- When a breaker's contact arm opens under load, this part takes the arc's foot off the arm and leads it beneath the arc chute.
- Coordinates in side view: x toward the upper terminal, y away from the rail.
- It is joined to the face of a 9 mm wide bimetal strip at x = 14.6, free from y = 3.2 to 8, and gets its current there.
- The open arm ends in a nose of 3 radius round (6.5, 18.9).
- The chute reaches from x = -21.6 to -10. Its insulating sides begin at y = 3.7, its lowest steel plate at 5.2.
- The case's back wall lies at y = 2.6. The chamber is 15 wide.
- Current: up to 3 kA for 10 ms, nothing otherwise.
- 36,000 a year.

Because it carries current only while an arc burns, steel is enough. The strip is 8 x 0.8 mm, or 6.4 mm2; 3 kA over 10 ms warm it by about 80 K. A thin copper plating helps the brazed joint with the bimetal.

From that joint the strip stands up to y = 8, then climbs to a hump at x = 8. The hump's top is about 5 mm below the open arm's nose, close enough for the arc's foot to step over. From there the strip falls to x = 0 and runs flat to x = -20, under nearly the whole chute. The flat part lies 0.1 mm off the back wall, 0.2 mm below the chute's sides and 1.7 mm below its lowest plate.

It has one width and three bends, so a progressive die notches, bends and parts it from strip.

The model, in OpenSCAD:

```openscad
// Arc runner. Takes the arc off the open arm and leads it under the chute.
// The arc's current then bypasses the bimetal above the joint, and the copper braid that links the bimetal to the arm.

$fn = 96;

CASE_BACK = 2.6;
BIMETAL_T = 0.7;
BIMETAL_Y = [3.2, 37];
BIMETAL_LAP = 8;
BIMETAL_GAP = 1;
RUNNER_T = 0.8;
RUNNER_W = 8;
RUNNER_X = [8, 0, -20];
RUNNER_HUMP = 10.5;
PIVOT = [2, 39];
FINGER_D = 3;
FINGER_AT = [15.8, -8.5];

BIMETAL_X = PIVOT[0] + FINGER_AT[0] - FINGER_D / 2 - BIMETAL_GAP;

lap = BIMETAL_X - BIMETAL_T - RUNNER_T / 2;
low = CASE_BACK + RUNNER_T / 2 + 0.1;

// The direction of the path's leg i.
function way(path, i) = (path[i + 1] - path[i]) / norm(path[i + 1] - path[i]);

// One face of the sheet, from the path's start to its end: side is 1 for the left, -1 for the right.
function face(path, t, r, side) = [
    for (i = [0 : len(path) - 1])
        let (
            a = way(path, max(i - 1, 0)),
            b = way(path, min(i, len(path) - 2)),
            turn = atan2(cross(a, b), a * b),
            mitre = [-a.y - b.y, a.x + b.x] / (1 + a * b),
            bend = sign(turn) * (r + t / 2),
            centre = path[i] + bend * mitre,
            steps = ceil($fn * abs(turn) / 360)
        )
        for (j = [0 : steps])
            let (angle = atan2(a.y, a.x) + turn * j / max(steps, 1))
            centre + (side * t / 2 - bend) * [-sin(angle), cos(angle)]
];

// The section of a sheet, t thick, whose middle follows the path, with bends of inside radius r.
module bent(path, t, r) {
    right = face(path, t, r, -1);
    left = face(path, t, r, 1);
    polygon(concat(right, [for (i = [len(left) - 1 : -1 : 0]) left[i]]));
}

module bent_strip(path, wide, t, r) {
    linear_extrude(height = wide, center = true)
        bent(path, t, r);
}

bent_strip(
    [
        [lap, BIMETAL_Y[0]],
        [lap, BIMETAL_LAP],
        [RUNNER_X[0], RUNNER_HUMP],
        [RUNNER_X[1], low],
        [RUNNER_X[2], low]
    ],
    RUNNER_W, RUNNER_T, RUNNER_T
);
```
